Each column of a gantry machine stands beside the bed on two parallel outriggers. Design the outrigger.

1. It spans the 780 mm from the bed's side wall to a 10 mm end plate, and is welded to both.
2. The two outriggers of a column lie at 300 mm centres. A column seat of 530 x 500 mm, 500 along the bed, is welded across their tops, centred between them and 525 mm from the bed wall.
3. Their tops lie 245 mm above the floor. Sole plates 25 mm thick are welded underneath and must stay at least 15 mm off the floor.
4. With the saddle at the end of its stroke, the front outrigger carries up to 20 kN at the column's centre. The bridge must not visibly settle, even if the levelling feet carry nothing.
5. The frame is stress relieved at 600 °C, then painted.

Quantity: 120 a year.

Stiffness decides, and the load also tips, so a closed section suits better than a channel. I use 200 x 200 x 6 mm S235 tube, sawn to 780 mm.

At 300 mm centres, two 200 mm tubes are exactly 500 mm over their outer sides, so the column seat is carried almost to its edges. The 200 mm height leaves 20 mm under the sole plates.

Taken as a cantilever from the bed wall, 20 kN at 525 mm gives 10.5 kN·m. On a section modulus of about 283 cm³ that is 37 MPa, and the tube bends about 0.16 mm at the column. The column's levelling feet stand 150 mm behind the rear outrigger's centre line, so I count on no relief from them at the front one.

Both ends are closed by welding, so a 9 mm hole in the underside vents the tube during stress relief. It sits at mid-length, away from the highest stress at the bed wall. The edge of a sole plate covers half of it, so the weld there must leave a gap for the air. The sawn ends get a 0.4 mm chamfer.

The part in CadQuery (millimetres):

```python
"""Wing tube."""

import cadquery as cq

RIB_T = 10
EDGE_BREAK = 0.4  # on cut edges that a hand meets, where the piece is too large to be tumbled
BED_X = 760
GIRDER_W, GIRDER_X = 150, 395
TIE_W, TIE_H, TIE_WALL = 200, 200, 6
BED_HALF = GIRDER_X + GIRDER_W / 2
BASE_HALF = 2020
WING_L = BASE_HALF - RIB_T - BED_X - BED_HALF


def hollow_section(plane, w, h, wall, length):
    """EN 10219 tube, half of its length to each side of the plane."""
    outer = cq.Sketch().rect(w, h).vertices().fillet(2 * wall)
    inner = cq.Sketch().rect(w - 2 * wall, h - 2 * wall).vertices().fillet(wall)
    bore = cq.Workplane(plane).placeSketch(inner).extrude(length / 2, both=True)
    return cq.Workplane(plane).placeSketch(outer).extrude(length / 2, both=True).cut(bore)


def make_tube(plane, w, h, wall, length):
    vent = cq.Workplane("XY", origin=(0, 0, -h / 2)).circle(9 / 2).extrude(wall)
    return hollow_section(plane, w, h, wall, length).cut(vent)


length = WING_L

tie = (
    make_tube("YZ", TIE_W, TIE_H, TIE_WALL, length)
    .faces("<X or >X")
    .edges()
    .chamfer(EDGE_BREAK)
)

result = tie
```
